Front piece of a plug-in fan module: air inlet, handle, stop on the chassis and housing of the latch.

- Datum z = 0: its rear face, on a 0.5 mm metal shield in front of the fan. The shield's spring fingers bend forward round all four sides of this part, with an inner radius of 0.9 that starts 19 mm from the axis, and run up to z = 8.7 between it and the chassis. Holes of 1.95 at (12.4, 17.2) and (-12.4, -17.2) pass the shield and go 2 mm into the fan.
- M3 ties on a 32 mm square reach 4.5 mm in from the rear.
- Chassis sheet: 1.0 thick, front face at z = 14.9, opening 40.6 square.
- Latch on the axis (-16, 16): M3 screw with a 6.4 head and a 2.3 neck, sprung from behind. Its steel pawl, 1.5 thick with a 4.5 × 1.2 collar behind, reaches 6.3, is 6.7 wide and has a 4 mm heel. It must stop pointing down and pointing left, then move forward to grip the sheet. Screw force 500 N.
- 100 N pull by one finger; at most 12 mm in front of the sheet.
- V-0; 100,000 a year.

One moulding in PC-ABS V0 can do all four jobs, with a slide from the left for the latch pocket.

- The flange is 42 × 41.2 mm, so it laps the sheet by 0.7 mm at the sides and 0.3 above and below.
- The pocket's roof lies 0.9 mm behind the flange. The pawl nips the 1.0 mm sheet by 0.1, then the roof takes the 500 N: 21 MPa under the head.
- A ledge 3.45 mm beside the screw's axis stops the pawl's heel in one position and its flank in the other. A 0.9 mm web with a 2.5 mm slot guides the neck and seats the spring.
- The ties need metal threads: 4 mm holes take heat-set inserts, with 1.6 mm of wall.
- The octagonal duct, 34.8 mm across flats at the front, leaves material at the corners for them.
- The handle bows across the duct and stands 8.8 mm in front of the sheet. Its recesses leave strips of 1.0 mm, so it needs a pull test.

The model, in FreeCAD:

```python
"""Bezel."""

from math import hypot, radians, tan
import FreeCAD as App
import Part
from FreeCAD import Vector

DRAFT = 0.6
SLOPE = tan(radians(DRAFT))
FAN = 40
TIE_PITCH = 32
PEG_D = 1.8
PEG_H = 1.5
PEG_AT = (12.4, 17.2)
SHIELD_T = 0.1
GRILLE_T = 0.4
BODY, BODY_R, BODY_L = 39.5, 2, 14.9
FLANGE_W, FLANGE_H, FLANGE_R, FACE = 42, 41.2, 3, 17.4  # the side lips stop on the host's sheet
DUCT_FRONT, DUCT_REAR = (17.4, 8.7), (17.9, 9)  # half the width, half a straight side
SCOOP_Y, SCOOP_R, SCOOP_DEEP = 11.5, 7.7, 1.6
SLOT_AT, SLOT_W, SLOT_DEEP, SLOT_L = 13, 1.7, 0.6, 13.3
PIP_D, PIP_H = 3, 0.4
INSERT_D = 4
BOW_R, BOW_T, BOW_Z = 34, 2.3, -10.6
PAD_W, PAD_H, PAD_Y, PAD_Z = 13.8, 6.8, -9, 23.7
BOW_ROOT_H, BOW_ROOT_Y = 12.2, -6.7
RECESS, RECESS_DEEP = [(9.6, -6.6), (16.2, -3.9), (15.2, -9.6), (9.6, -9.6)], 1.3
LATCH_AT = (-TIE_PITCH / 2, TIE_PITCH / 2)
SEAT_D, SEAT_Z, SEAT_HOLE = 7.4, 15.9, 3.2
SHEET, NIP = 1, 0.1  # the host's sheet; the pawl closes on it by NIP, then the pocket's roof takes the screw's 0.3 N m
POCKET_Z, POCKET_TOP, POCKET_BACK, POCKET_FLOOR = 10.6, BODY_L - SHEET + NIP, 4.3, 7.7
COLLAR_ROOM, WEB_Z, WEB_T, WEB_SLOT = 2.9, 9.7, 0.9, 2.5
LEDGE = 3.45  # stops the pawl both ways
PAWL_Z = 11.2
TIES = [(x * TIE_PITCH / 2, y * TIE_PITCH / 2) for x in (-1, 1) for y in (-1, 1)]
PEGS = [(side * PEG_AT[0], side * PEG_AT[1]) for side in (1, -1)]


def octagon(half, side):
    return [(half, side), (side, half), (-side, half), (-half, side), (-half, -side), (-side, -half), (side, -half), (half, -side)]


def outline(points, z=0):
    corners = [Vector(x, y, z) for x, y in points]
    return Part.makePolygon(corners + corners[:1])


def prism(wire, height):
    return Part.Face(wire).extrude(Vector(0, 0, height))


def rounded(width, height, radius, z=0):
    x, y = width / 2 - radius, height / 2 - radius
    arcs = [
        Part.makeCircle(radius, Vector(cx, cy, z), Vector(0, 0, 1), start, start + 90)
        for cx, cy, start in ((x, y, 0), (-x, y, 90), (-x, -y, 180), (x, -y, 270))
    ]
    edges = []
    for i, arc in enumerate(arcs):
        edges.append(Part.makeLine(arcs[i - 1].Vertexes[-1].Point, arc.Vertexes[0].Point))
        edges.append(arc)
    return Part.Wire(edges)


def level_edges(shape, z, reach=FLANGE_W):
    """The edges that lie flat at a height, within reach of the axis."""
    region = App.BoundBox(-reach, -reach, z - 0.1, reach, reach, z + 0.1)
    return [edge for edge in shape.Edges if region.isInside(edge.BoundBox)]


def drafted(offset, centre, width, height, depth):
    """A block that runs back from its plane and widens by the draft."""
    grow = 2 * depth * SLOPE
    wires = []
    for w, h, z in ((width, height, offset), (width + grow, height + grow, offset - depth)):
        corners = [(-w / 2, -h / 2), (w / 2, -h / 2), (w / 2, h / 2), (-w / 2, h / 2)]
        wires.append(outline([(centre[0] + x, centre[1] + y) for x, y in corners], z))
    return Part.makeLoft(wires, True, True)


def handle_taper():
    """The handle's height, which shrinks from its roots to its middle."""
    corners = [
        Vector(-FAN / 2, BOW_ROOT_Y - BOW_ROOT_H / 2, BODY_L),
        Vector(-FAN / 2, BOW_ROOT_Y + BOW_ROOT_H / 2, BODY_L),
        Vector(-FAN / 2, PAD_Y + PAD_H / 2, PAD_Z),
        Vector(-FAN / 2, PAD_Y - PAD_H / 2, PAD_Z),
    ]
    return Part.Face(Part.makePolygon(corners + corners[:1])).extrude(Vector(FAN, 0, 0))


def bow(radius):
    cylinder = Part.makeCylinder(radius, FAN)
    cylinder.Placement = App.Placement(Vector(0, FAN / 2, BOW_Z), App.Rotation(Vector(1, 0, 0), 90))
    return cylinder


def behind_handle():
    return prism(outline(octagon(*DUCT_FRONT)), PAD_Z).common(bow(BOW_R - BOW_T))


def pawl_pocket():
    """Open to the left, the top and the duct. The pawl's heel and flank stop on the ledge."""
    x, y = LATCH_AT
    # slot for the screw's neck
    pocket = Part.makeCylinder(WEB_SLOT / 2, 2 * WEB_T, Vector(x, y, WEB_Z - WEB_T))
    neck = outline([
        (x, y + WEB_SLOT / 2),
        (x - 6, y + WEB_SLOT / 2 + 0.1),
        (x - 6, y - WEB_SLOT / 2 - 0.1),
        (x, y - WEB_SLOT / 2),
    ], WEB_Z - WEB_T)
    pocket = pocket.fuse(prism(neck, 2 * WEB_T))
    for back, floor, low, high in ((POCKET_BACK, POCKET_FLOOR, POCKET_Z, POCKET_TOP), (COLLAR_ROOM, COLLAR_ROOM, WEB_Z, PAWL_Z)):
        start, end = y - floor, FAN / 2 + 1
        centre = ((start + end) / 2, (low + high) / 2)
        block = drafted(x + back, centre, end - start, high - low, back + 6)
        # x to y, y to z, z to x
        block.Placement = App.Placement(Vector(), App.Rotation(Vector(1, 1, 1), 120))
        pocket = pocket.fuse(block)
    ledge = Part.makeBox(2, 10, FACE, Vector(x + LEDGE, y - 10, 0))
    return pocket.cut(ledge).removeSplitter()


recess = prism(outline(RECESS), PAD_Z)
recess = recess.makeFillet(0.8, [edge for edge in recess.Edges if edge.BoundBox.ZLength > 1])
recesses = recess.fuse(recess.mirror(Vector(), Vector(1, 0, 0))).cut(bow(BOW_R - RECESS_DEEP))

pad = prism(rounded(PAD_W, PAD_H - 0.1, 1, PAD_Z), -1.5)
pad.translate(Vector(0, PAD_Y, 0))
handle = bow(BOW_R).common(handle_taper())
handle = handle.makeFillet(0.5, [edge for edge in handle.Edges if isinstance(edge.Curve, Part.Ellipse)])
handle = handle.fuse(pad).cut(behind_handle()).cut(recesses)

shrink = BODY_L * SLOPE
bezel = Part.makeLoft([
    rounded(BODY - 2 * shrink, BODY - 2 * shrink, BODY_R - shrink),
    rounded(BODY, BODY, BODY_R, BODY_L),
], True, True)
bezel = bezel.makeChamfer(0.5, level_edges(bezel, 0))  # clears the bends of the shield's spring fingers
flange = prism(rounded(FLANGE_W, FLANGE_H, FLANGE_R, BODY_L), FACE - BODY_L)
bezel = bezel.fuse(flange)
bezel = bezel.makeFillet(0.4, level_edges(bezel, FACE))
bezel = bezel.makeFillet(0.3, level_edges(bezel, BODY_L, 20))

duct = Part.makeLoft([
    outline(octagon(*DUCT_REAR)),
    outline(octagon(*DUCT_FRONT), BODY_L),
    outline(octagon(*DUCT_FRONT), FACE),
], True, True)
bezel = bezel.cut(duct)

# room for a finger above the handle
bezel = bezel.cut(Part.makeCone(
    DUCT_FRONT[0] - SCOOP_Y - 0.3, SCOOP_R, SCOOP_DEEP, Vector(0, SCOOP_Y, FACE - SCOOP_DEEP)
))
bezel = bezel.fuse(handle).removeSplitter()

# round pip in the lower right corner
bezel = bezel.fuse(Part.makeCone(
    PIP_D / 2, PIP_D / 2 - PIP_H, PIP_H, Vector(TIE_PITCH / 2, -TIE_PITCH / 2, FACE)
))
peg_l = SHIELD_T + GRILLE_T + PEG_H
for x, y in PEGS:
    bezel = bezel.fuse(Part.makeCylinder(PEG_D / 2, peg_l, Vector(x, y, -peg_l)))

# slots beside the upper right and lower left ties
bezel = bezel.cut(drafted(SLOT_L, (SLOT_AT, BODY / 2), SLOT_W, 2 * SLOT_DEEP, SLOT_L))
bezel = bezel.cut(drafted(SLOT_L, (-BODY / 2, -SLOT_AT), 2 * SLOT_DEEP, SLOT_W, SLOT_L))

for tie in TIES:
    mouth, depth = INSERT_D / 2 + 0.01, WEB_Z - WEB_T if tie == LATCH_AT else SLOT_L
    bezel = bezel.cut(Part.makeCone(mouth, mouth - depth * SLOPE, depth, Vector(*tie, 0)))
bezel = bezel.cut(pawl_pocket())
bezel = bezel.cut(Part.makeCylinder(SEAT_HOLE / 2, FACE, Vector(*LATCH_AT, PAWL_Z)))

# the head's seat runs out into the duct
half, radius = hypot(2, 2), SEAT_D / 2
seat = prism(Part.Wire([
    Part.makeLine(Vector(-half, -radius, 0), Vector(half, -radius, 0)),
    Part.Arc(Vector(half, -radius, 0), Vector(half + radius, 0, 0), Vector(half, radius, 0)).toShape(),
    Part.makeLine(Vector(half, radius, 0), Vector(-half, radius, 0)),
    Part.Arc(Vector(-half, radius, 0), Vector(-half - radius, 0, 0), Vector(-half, -radius, 0)).toShape(),
]), FACE - SEAT_Z)
seat.Placement = App.Placement(
    Vector(LATCH_AT[0] + 2, LATCH_AT[1] - 2, SEAT_Z), App.Rotation(Vector(0, 0, 1), -45)
)
bezel = bezel.cut(seat)

result = bezel.removeSplitter()
Part.show(result)
```
